In a small toy gearbox this gear takes the drive from the motor round a right angle and passes it on. Heights are from the motor shaft's axis, which crosses the gear's own axis.

- It turns on a fixed 2 mm steel pin and stands on a face at height -6.2.
- The motor's pinion has 8 teeth, module 0.5, 20°, profile shift +0.5, tip diameter 5.3. It lies 4.05 to 9.05 mm out from the pin. Ratio wanted: 3 to 1.
- It drives a 36-tooth wheel, module 0.5, profile shift -0.5, on an axis 11.25 mm away, at heights -5.75 to -4.25. Ratio: 4 to 1.
- Above that wheel, on the same axis, turns a drum 8.8 mm across.
- Another gear runs loose on the same pin from height 3.15 up, and has to be kept there.
- Torque: 3 mN m at stall, at about 1,770 rpm free. Greased, closed case.
- 200,000 a year.

Three jobs sit on one pin here, so I make them one acetal moulding: crown, pinion and spacer. Acetal runs on steel with little grease.

Three to one from 8 teeth gives 24 crown teeth. They lie between 5.7 and 6.45 mm radius. The disc ends at 6.55 mm, which leaves 0.3 mm to the drum. Each tooth follows the rack that rolls with the pinion at its radius, and the inner ends are relieved. The root is at -2.8, so the pinion's tips clear it by 0.15 mm.

Below the disc are 9 teeth with a shift of +0.5 to match the wheel's -0.5. The shift also leaves 0.7 mm of wall over the bore. At stall these teeth carry 3 / 2.25 = 1.3 N.

A 4 mm hub rises to 3.05 and carries the next gear with 0.1 mm to spare. The bore is 2.2 mm, with a lead-in at the foot.

CAD program (build123d, mm):

```python
"""Crown gear."""

import math
from build123d import *

RIGHT, LEFT = -1, 1
SIDES = (RIGHT, LEFT)
DRAFT = 0.6
SMALL_EDGE = 0.3  # lead-ins and broken edges
UP = (Align.CENTER, Align.CENTER, Align.MIN)
PIN_D = 2
IDLER_SEAT_Z = -6.2
BEARING_PLAY = 0.2
MODULE, PRESSURE, DEDENDUM, THINNING, GEAR_GAP = 0.5, 20, 1.4, 0.05, 0.1
MOTOR_PINION, CROWN_TEETH = (8, 0.5, 0.8), 24
CROWN_PINION = (9, 0.5, 0.8)
GEAR_BORE = PIN_D + BEARING_PLAY
CROWN_RADII, CROWN_TIPS = (5.7, 6.1, 6.45), (-1.8, -1.7, -1.7)  # the teeth's inner ends are relieved
CROWN_BACK, CROWN_ROOT, CROWN_HUB_D = -3.8, -2.8, 4
SECOND_Z = 3.15


def polar(r, degrees):
    return r * math.cos(math.radians(degrees)), r * math.sin(math.radians(degrees))


def rod(d, low, high, draft=0):
    """A round boss, pin or hole along z."""
    with BuildPart() as made:
        with BuildSketch(Plane.XY.offset(low)):
            Circle(d / 2)
        extrude(amount=high - low, taper=draft)
    return made.part


def lead_in(d, z, way, size=SMALL_EDGE):
    """The chamfer at the mouth of a hole that starts at z and runs up (1) or down (-1)."""
    with BuildPart() as made:
        with Locations(Plane((0, 0, z), z_dir=(0, 0, way))):
            Cone(d / 2 + size, d / 2 - size, 2 * size, align=UP)
    return made.part


def half_tooth(gear, r):
    """Half the angle, in degrees, that an involute tooth takes up at this radius."""
    teeth, shift, _ = gear
    alpha = math.radians(PRESSURE)
    there = math.acos(min(1, MODULE * teeth / 2 * math.cos(alpha) / r))
    at_pitch = (math.pi / 2 + 2 * shift * math.tan(alpha) - THINNING / MODULE) / teeth
    return math.degrees(at_pitch + math.tan(alpha) - alpha - math.tan(there) + there)


def tip_radius(gear):
    teeth, shift, addendum = gear
    return MODULE * (teeth / 2 + shift + addendum)


def spur(gear, low, high):
    """An involute spur gear between two heights, with a tooth on +x."""
    teeth, shift, _ = gear
    root, tip = MODULE * (teeth / 2 - DEDENDUM + shift), tip_radius(gear)
    start = max(root, MODULE * teeth / 2 * math.cos(math.radians(PRESSURE)))
    radii, foot = [start + (tip - start) * k for k in (0, 0.12, 0.35, 0.65, 1)], half_tooth(gear, start)
    with BuildLine() as tooth:
        for side in SIDES:
            Spline([polar(r, side * half_tooth(gear, r)) for r in radii])
            if start > root:
                Line(polar(root, side * foot), polar(start, side * foot))
        CenterArc((0, 0), tip, -half_tooth(gear, tip), 2 * half_tooth(gear, tip))
        CenterArc((0, 0), root, foot, 360 / teeth - 2 * foot)
    with BuildPart() as wheel:
        with BuildSketch(Plane.XY.offset(low)):
            add(Face(Wire([edge.rotate(Axis.Z, 360 * k / teeth) for k in range(teeth) for edge in tooth.edges()])))
        extrude(amount=high - low, dir=(0, 0, 1))
    return wheel.part


def crown_tooth():
    """At each radius the crown's tooth is the rack that rolls with the motor's pinion there."""
    with BuildPart() as tooth:
        for r, top in zip(CROWN_RADII, CROWN_TIPS):
            rolling = r * MOTOR_PINION[0] / CROWN_TEETH
            lean = math.tan(math.acos(MODULE * MOTOR_PINION[0] / 2 * math.cos(math.radians(PRESSURE)) / rolling))
            width = rolling * math.radians(180 / MOTOR_PINION[0] - half_tooth(MOTOR_PINION, rolling)) - THINNING
            foot, tip = (width - (z + rolling) * lean for z in (CROWN_ROOT, top))
            with BuildSketch(Plane.YZ.offset(r)):
                Polygon((-foot, CROWN_ROOT), (foot, CROWN_ROOT), (tip, top), (-tip, top), align=None)
        loft(ruled=True)
    return tooth.part


with BuildPart() as gear:
    add(spur(CROWN_PINION, IDLER_SEAT_Z, CROWN_BACK))
    add(rod(2 * (CROWN_RADII[-1] + GEAR_GAP), CROWN_BACK, CROWN_ROOT))
    add(rod(CROWN_HUB_D, CROWN_ROOT, SECOND_Z - GEAR_GAP, DRAFT))
    with PolarLocations(0, CROWN_TEETH):
        add(crown_tooth())
    Hole(GEAR_BORE / 2)
    add(lead_in(GEAR_BORE, IDLER_SEAT_Z, 1), mode=Mode.SUBTRACT)

result = gear.part
```
